At each end of a robot's bridge, a shock absorber must catch a carriage that overruns. This piece holds it.

- It sits on the flat top of a steel tube with an 8 mm wall, open only from above.
- The absorber has an M25 x 1.5 body, 120 mm long. Its axis runs along the bridge, 22 mm above the tube.
- The body's front is flush with the face toward the carriage and is the dead stop.
- A lock nut behind is 32 mm across flats.
- Guide seats leave room from 76 mm in front of the axis to 45 mm behind it. Along the axis there is 334 mm, from the dead stop back to the plate that closes the tube's end.
- Load: 150 J over a 50 mm stroke, 3 kN on average.
- The absorber must be adjustable and replaceable.
- 60 a year.

A solid block does this with one thread and four screws. It is sawn from S235 bright bar, 70 mm wide, 50 mm along the absorber and 40 mm high.

The M25 x 1.5 thread runs through all 50 mm, so the absorber screws in and its nut locks it from behind. Above the thread 5.5 mm of steel remains, and 9.5 mm below.

The push acts 22 mm above the tube and tries to tip the block. Four M8 screws on 46 x 26 mm hold it, and the two nearest the carriage see only about 800 N each. They stand far enough apart for their 15 mm counterbores to clear the big thread by 3 mm. The heads are sunk 9 mm, and M8 x 40 screws reach right through the tube's wall.

The part in build123d (millimetres):

```python
"""Y stop."""

from typing import NamedTuple
from build123d import *

UP, DOWN = (0, 0, 1), (0, 0, -1)
BACK = (0, 1, 0)


class Absorber(NamedTuple):
    """A hydraulic shock absorber with a threaded body. Its cap sinks into the body, which then is the dead stop."""
    thread: int
    length: float
    rod: float
    cap: tuple
    nut: tuple
    joules: int
    grams: int


PITCH = {4: 0.7, 5: 0.8, 6: 1.0, 8: 1.25, 10: 1.5, 12: 1.75, 16: 2.0}
CORE = {4: 3.3, 5: 4.2, 6: 5.0, 8: 6.8, 10: 8.5, 12: 10.2, 16: 14.0}
CLEARANCE = {4: 4.5, 5: 5.5, 6: 6.6, 8: 9.0, 10: 11.0, 12: 13.5, 16: 18.0}
COUNTERBORE = {4: 8, 5: 10, 6: 11, 8: 15}
FINE_PITCH = 1.5
WINDOW_CORNER = 6
Y_ABSORBER = Absorber(25, 120, 8, (16, 10), (32, 8), 150, 330)  # a loaded carriage brings 120 J; two of these stand between the carriages
Y_STOP = (70, 50, 40)
Y_STOP_SCREWS = (46, 26)
Y_ABSORBER_AT = (17, 22)


class Holes(NamedTuple):
    """Like holes: where their mouths lie, and which way and how deep they go."""
    kind: str
    size: float
    at: list
    into: tuple
    depth: float
    blind: bool = False
    sink: float = 0
    fine: bool = False

    @property
    def pitch(self):
        return FINE_PITCH if self.fine else PITCH[self.size]

    @property
    def core(self):
        return self.size - FINE_PITCH if self.fine else CORE[self.size]

    @property
    def diameter(self):
        return CLEARANCE[self.size] if self.kind in ("clear", "sunk") else self.size

    @property
    def drill_depth(self):
        return self.depth + (3 * self.pitch if self.blind and self.kind == "tapped" else 0)


def pair(pitch, middle=0):
    return (middle - pitch / 2, middle + pitch / 2)


def grid(xs, ys, zs):
    xs, ys, zs = (v if isinstance(v, (list, tuple)) else [v] for v in (xs, ys, zs))
    return [(x, y, z) for x in xs for y in ys for z in zs]


def drill(holes):
    """Hole features, in the part that is being built."""
    for h in holes.values():
        with Locations(*[Plane(p, z_dir=-Vector(h.into)) for p in h.at]):
            if h.kind == "sunk":
                CounterBoreHole(h.diameter / 2, COUNTERBORE[h.size] / 2, h.sink, h.depth)
            else:
                Hole(h.diameter / 2, h.depth)
            if h.drill_depth > h.depth:
                Hole(h.core / 2, h.drill_depth)


def oblong(xs, ys, corner=0, windows=(), bores=()):
    """A rectangle from xs[0] to xs[1] and ys[0] to ys[1], less windows (size, places) and bores (diameter, places)."""
    with BuildSketch() as profile:
        with Locations((sum(xs) / 2, sum(ys) / 2)):
            Rectangle(abs(xs[1] - xs[0]), abs(ys[1] - ys[0]))
        if corner:
            fillet(profile.vertices(), corner)
        for size, places in windows:
            with Locations(*places):
                RectangleRounded(*size, WINDOW_CORNER, mode=Mode.SUBTRACT)
        for diameter, places in bores:
            with Locations(*places):
                Circle(diameter / 2, mode=Mode.SUBTRACT)
    return profile.sketch


Y_STOP_HOLES = {
    "absorber": Holes("tapped", Y_ABSORBER.thread, [(0, -Y_STOP[1] / 2, Y_ABSORBER_AT[1])], BACK, Y_STOP[1], fine=True),
    "bridge": Holes("sunk", 8, grid(pair(Y_STOP_SCREWS[0]), pair(Y_STOP_SCREWS[1]), Y_STOP[2]), DOWN, Y_STOP[2], sink=9)}
profile = oblong(pair(Y_STOP[0]), pair(Y_STOP[1]))
thickness = Y_STOP[2]
holes = Y_STOP_HOLES

with BuildPart() as piece:
    extrude(profile, thickness, dir=UP)
    drill(holes or {})

result = piece.part
```
